Design the lowest shelf of a folding corner rack, which carries 100 N and a plant pot 250 mm across. From the corner where the two frames' inner faces meet, two 65 mm butt hinges on the left frame are centred 85 and 323 mm out; their pins lie 2.5 mm from that frame and 2.5 mm below the shelf's top, and their 3 x 20 mm screws, three to a hinge and 24 mm apart, enter the shelf's edge 8.5 mm below its top. On the right frame a ledge, 15 mm deep and set to suit the shelf's underside, runs from 285 to 355 mm out, with a 4 mm pin standing 6 mm above it, 320 mm out and 9.5 mm from the frame. The shelf turns up 90° to lie on the left frame, under a next shelf whose underside is 360 mm above this one's top, and the frames then close to 17.8 mm apart. Room humidity swings with the seasons; 600 a year.

Turned up, the shelf must pass the one above, so I make it a quarter round of 355 mm radius, 5 mm less than the opening. Its flat top still takes a pot 290 mm across. A thickness of 16 mm leaves 1.8 mm between the closed frames.

It is routed from an edge-glued acacia panel, with the grain parallel to the hinged edge. The hinge screws then enter a long-grain edge near mid-thickness, and the hinges lie along the grain, where the wood hardly moves.

Across the grain I expect about 4 mm of movement a year. The slot for the pin is therefore 12 mm long that way, which gives 4 mm each way. It is 5 mm wide, so the right frame has only 0.5 mm of play each way. It is 7 mm deep and leaves 9 mm of wood above.

Both faces' edges are eased by 2 mm, and the shelf is lacquered.

The model, in CadQuery:

```python
"""Shelf 1. A quarter round of edge-glued boards, grain along x, with its top at z = 0.

The origin is its square corner, 3 mm from the right frame and 5 mm from the left one, which runs along -x.
"""

import math

import cadquery as cq

SHELF_THICK, SHELF_EASE = 16, 2
SHELF_RADIUS = {1: 355, 2: 290, 3: 235, 4: 190, 5: 155}
SHELF_PLAY = 3  # to the right frame; some higher shelves need it to pass the hinges that join the frames
CLEAT_LENGTH = 70  # of the ledge on the right frame
CLEAT_SETBACK = 5  # from the shelf's tip
PIN_AT = 9.5  # from the rail
SLOT_WIDTH, SLOT_LENGTH, SLOT_DEPTH = 5, 12, 7
HINGE_HOLES, HINGE_HOLE_EDGE = (-24, 0, 24), 5
NARROW_LEAF = 11
KNUCKLE = 5
HINGE_PILOT = 2.1
HINGE_PILOT_DEPTH = 19.5
REAR_HINGE_AT = 85
FRONT_HINGE_SETBACK = 35  # from a shelf's tip
TIERS = list(SHELF_RADIUS)
TOP_TIER = len(TIERS)
CLEAT_AT = {n: KNUCKLE + r - CLEAT_SETBACK - CLEAT_LENGTH / 2 for n, r in SHELF_RADIUS.items()}
HINGES_AT = {n: [REAR_HINGE_AT] if n == TOP_TIER else [REAR_HINGE_AT, SHELF_PLAY + r - FRONT_HINGE_SETBACK]
             for n, r in SHELF_RADIUS.items()}


def leaf_holes(leaves, width):
    """Where the screws of these leaves enter the wood."""
    return [(at + x, z + HINGE_HOLE_EDGE - width) for at, z in leaves for x in HINGE_HOLES]


def shelf_hinges(tier):
    """Along a shelf's left edge, with their knuckles flush with its top."""
    return [(SHELF_PLAY - at, -KNUCKLE / 2) for at in HINGES_AT[tier]]


tier = 1

radius = SHELF_RADIUS[tier]
shelf = (
    cq.Workplane("XY")
    .lineTo(-radius, 0)
    .threePointArc((-radius * math.sqrt(0.5), -radius * math.sqrt(0.5)), (0, -radius))
    .close()
    .extrude(-SHELF_THICK)
    .edges("not |Z")
    .fillet(SHELF_EASE)
)
pilots = (
    cq.Workplane("XZ")
    .pushPoints(leaf_holes(shelf_hinges(tier), NARROW_LEAF))
    .circle(HINGE_PILOT / 2)
    .extrude(HINGE_PILOT_DEPTH)
)
slot = (
    cq.Workplane("XY", origin=(SHELF_PLAY - PIN_AT, KNUCKLE - CLEAT_AT[tier], -SHELF_THICK))
    .slot2D(SLOT_LENGTH, SLOT_WIDTH, 90)
    .extrude(SLOT_DEPTH)
)

result = shelf.cut(pilots).cut(slot)
```
